The last piece of a robot's wrist: it turns with the output of the last reducer and carries the tool.

- Datum: the reducer's output face, on its axis, outward positive.
- The output is a disc 44.96 mm across, free for 4 mm behind that face, with eight M3 threads on a 34 mm circle.
- The fixed wrist housing ends 4 mm behind the datum, 86 mm across, with an opening 76 mm wide. Nothing may rub on it.
- Tool side: ISO 9409-1-40-4-M6, that is four M6 on a 40 mm circle, a 25 mm pilot bore and a 6 mm pin hole on the same circle.
- The tool face may lie at most 15 mm out.
- Loads: 6 kg of tool, 18 N m peak about the axis, 14 N m of bending.
- The reducer's open centre, 18 mm wide, must be closed against dust.
- A 3 mm gauge pin must find the zero position from the side, 0.5 mm out from the datum and, seen from the tool, a quarter turn anticlockwise from the pin hole.
- Yearly need: 1,000.

Both faces must run true to one axis, so the flange is turned, from C45, then drilled and blackened. Steel keeps the M6 threads sound through many tool changes.

A 45 mm recess, 3 mm deep, centres it on the reducer's disc. The skirt around it is 74 mm across and ends 1 mm short of the housing, which shields the opening but for a slit of 1.8 mm all round. The tool face is 50 mm across and lies 12 mm out.

The eight M3 screws are the tight spot, since they share the face with the M6 threads. I turn their pattern by 22.5°, so that each 6.2 mm counterbore falls between the M6 and pin holes with 1.7 mm of metal left, and 1.4 mm toward the pilot bore. At 18 N m each M3 carries 18 / (8 × 0.017) = 132 N, which friction holds.

A 16 mm bore behind the pilot takes a pressed sealing cap. The zero hole is drilled in the skirt.

The model, in CadQuery:

```python
"""Tool flange. z runs outward along the axis, and the reducer's output face lies at z = 130."""

import math
import cadquery as cq

EDGE = 0.5  # break on turned edges
OUTPUT_D, OUTPUT_CIRCLE, OUTPUT_COUNT = 45, 34, 8
BEARING_D = 16
ZERO_PIN, ZERO_DEPTH, ZERO_POINT = 3, 2.8, 0.9  # a gauge with two pins enters both links of a joint at its zero
RING_TO = 126
OUTPUT_FACE = 130
FLANGE_FACE, FLANGE_D, FLANGE_SKIRT, FLANGE_BORE, FLANGE_CIRCLE, FLANGE_PIN, FLANGE_PIN_DEPTH = 142, 50, 74, 25, 40, 6, 8  # ISO 9409-1-40-4-M6
TORCH_PLATE_T = 8

# Flange screws, M3
CLEARANCE, COUNTERBORE, GRIP = 3.4, 6.2, 7

# Torch plate screws, M6 x 14
SCREW, PITCH, LENGTH = 6, 1, 14
thread_depth = math.ceil(LENGTH - TORCH_PLATE_T + 1.6 * PITCH)
drill_depth = thread_depth + 2 * PITCH

back, step, seat = RING_TO + 1, 134, FLANGE_FACE - 6
skirt_r, flange_r = FLANGE_SKIRT / 2, FLANGE_D / 2
output_r, bearing_r, bore_r = OUTPUT_D / 2, BEARING_D / 2, FLANGE_BORE / 2

outside = [
    (skirt_r - EDGE, back),
    (skirt_r, back + EDGE),
    (skirt_r, step - EDGE),
    (skirt_r - EDGE, step),
    (flange_r, step),
    (flange_r, FLANGE_FACE - EDGE),
    (flange_r - EDGE, FLANGE_FACE),
]
inside = [
    (output_r + EDGE, back),
    (output_r, back + EDGE),
    (output_r, OUTPUT_FACE),
    (bearing_r + EDGE, OUTPUT_FACE),
    (bearing_r, OUTPUT_FACE + EDGE),
    (bearing_r, seat - EDGE),
    (bearing_r + EDGE, seat),
    (bore_r, seat),
    (bore_r, FLANGE_FACE - EDGE),
    (bore_r + EDGE, FLANGE_FACE),
]

face = cq.Workplane("XY", origin=(0, 0, FLANGE_FACE))

flange = (
    cq.Workplane("XZ")
    .polyline(outside + inside[::-1])
    .close()
    .revolve(360, (0, 0), (0, 1))
    # Clearance holes through the grip, counterbored for the heads
    .copyWorkplane(face)
    .polarArray(OUTPUT_CIRCLE / 2, 22.5, 360, OUTPUT_COUNT)
    .cboreHole(CLEARANCE, COUNTERBORE, FLANGE_FACE - OUTPUT_FACE - GRIP)
    # Tapped holes for the torch plate
    .copyWorkplane(face)
    .polarArray(FLANGE_CIRCLE / 2, 45, 360, 4)
    .cboreHole(SCREW - PITCH, SCREW, thread_depth, drill_depth)
    # A blind hole, reamed to a depth and drilled a little deeper
    .copyWorkplane(face)
    .pushPoints([(FLANGE_CIRCLE / 2, 0)])
    .cboreHole(FLANGE_PIN - 0.2, FLANGE_PIN, FLANGE_PIN_DEPTH, FLANGE_PIN_DEPTH + 1)
)

zero_hole = (
    cq.Workplane("YZ", origin=(0, FLANGE_SKIRT / 2, 130.5))
    .polyline([(1, 0), (1, ZERO_PIN / 2), (-ZERO_DEPTH, ZERO_PIN / 2), (-ZERO_DEPTH - ZERO_POINT, 0)])
    .close()
    .revolve(360, (0, 0), (1, 0))
)

result = flange.cut(zero_hole)
```
